Steering torque in a small servo reaches its last pinion through this wheel, which carries 0.32 N m at stall and reverses constantly in grease. It is driven at 8.1 mm centres by a 12-tooth pinion of module 0.3, 20 degree pressure angle and +0.3 profile shift, and sits on a nine-tooth pinion of module 0.4 and +0.45 shift, whose teeth are ground down to 3.82 mm diameter for 1.4 mm above a shoulder. Measured from that shoulder, another wheel turns 0.55 mm below and one more 1.65 mm above, and a shaft's collar stands 6.65 mm from the axis; a year's production takes 2,000.

The centres and module leave 42 teeth for this wheel, shifted inward by 0.3. At stall they carry 0.32 / 0.0063 = 51 N. Over a width of 1.4 mm, and with a form factor of about 0.35, that is some 350 MPa in the roots, too much for aluminium under repeated reversals. The wheel is turned, broached and hobbed from 16MnCr5, then case-hardened.

The tip diameter is 13 mm, which leaves 0.15 mm to the shaft's collar. The width of 1.4 mm uses the whole ground length of the pinion and stays 0.25 mm below the wheel above.

The 3.5 mm bore has nine notches, 0.15 mm deep, one for each pinion tooth. They take the torque at about 100 MPa, so the joint does not depend on friction. The notches are 0.02 mm tight on the tooth tips, which centres the wheel.

CAD program (CadQuery, mm):

```python
"""Third wheel."""

import math
import cadquery as cq

PRESSURE_ANGLE = 20
PINION_BACKLASH, WHEEL_BACKLASH = 0.01, 0.02  # taken off the teeth; together they are the play of a mesh


class Gear:
    def __init__(self, module, teeth, shift, tip_d, width, backlash=PINION_BACKLASH):
        self.module = module
        self.teeth = teeth
        self.shift = shift
        self.tip_d = tip_d
        self.width = width
        self.backlash = backlash


class Cluster:
    """A pinion pressed into its wheel."""
    def __init__(self, pinion, wheel, bore, driven_from, hub=0):
        self.pinion = pinion
        self.wheel = wheel
        self.bore = bore  # of the wheel, between its notches
        self.driven_from = driven_from  # where the wheel meets its driver, in degrees from +x
        self.hub = hub  # the diameter that it stands on, where the ends of the teeth are relieved


WHEEL_3 = Gear(0.3, 42, -0.3, 13, 1.4, WHEEL_BACKLASH)
PINION_3 = Gear(0.4, 9, 0.45, 4.65, 5.6)
GEAR_3 = Cluster(PINION_3, WHEEL_3, 3.5, -90, hub=2.8)
NOTCH = 0.15  # depth; each tooth of a pinion's turned-down stub stands in a notch of its wheel


def gap_toward(direction, wheel):
    return direction + 180 / wheel.teeth


def tooth_outline(gear):
    """Involute teeth with round roots, the first tooth on +x."""
    alpha = math.radians(PRESSURE_ANGLE)
    pitch_r = gear.module * gear.teeth / 2
    base_r, tip_r = pitch_r * math.cos(alpha), gear.tip_d / 2
    root_r = pitch_r - gear.module * (1.25 - gear.shift)
    foot_r = max(base_r, root_r + gear.module / 5)
    thickness = gear.module * (math.pi / 2 + 2 * gear.shift * math.tan(alpha)) - gear.backlash

    def half_angle(r):
        roll = math.acos(min(base_r / r, 1))
        return thickness / (2 * pitch_r) + math.tan(alpha) - alpha - math.tan(roll) + roll

    def point(r, angle):
        return r * math.cos(angle), r * math.sin(angle)

    radii = [foot_r + (tip_r - foot_r) * f for f in (0, 0.15, 0.4, 0.7, 1)]
    step = 2 * math.pi / gear.teeth
    outline = cq.Workplane("XY").moveTo(*point(foot_r, -half_angle(foot_r)))
    for middle in (k * step for k in range(gear.teeth)):
        rising = [point(r, middle - half_angle(r)) for r in radii]
        falling = [point(r, middle + half_angle(r)) for r in reversed(radii)]
        outline = (
            outline
            .spline(rising[1:], includeCurrent=True)
            .threePointArc(point(tip_r, middle), falling[0])
            .spline(falling[1:], includeCurrent=True)
            .threePointArc(point(root_r, middle + step / 2), point(foot_r, middle + step - half_angle(foot_r)))
        )
    return outline.close()


def notched_bore(gear):
    """A wheel's bore with a notch for each tooth of its pinion."""
    width = gear.wheel.width
    return (
        tooth_outline(gear.pinion)
        .extrude(width)
        .rotate((0, 0, 0), (0, 0, 1), 90 - gap_toward(gear.driven_from, gear.wheel))
        .intersect(cq.Workplane("XY").circle(gear.bore / 2 + NOTCH).extrude(width))
        .union(cq.Workplane("XY").circle(gear.bore / 2).extrude(width))
    )


gear = GEAR_3

result = tooth_outline(gear.wheel).extrude(gear.wheel.width).cut(notched_bore(gear))
```
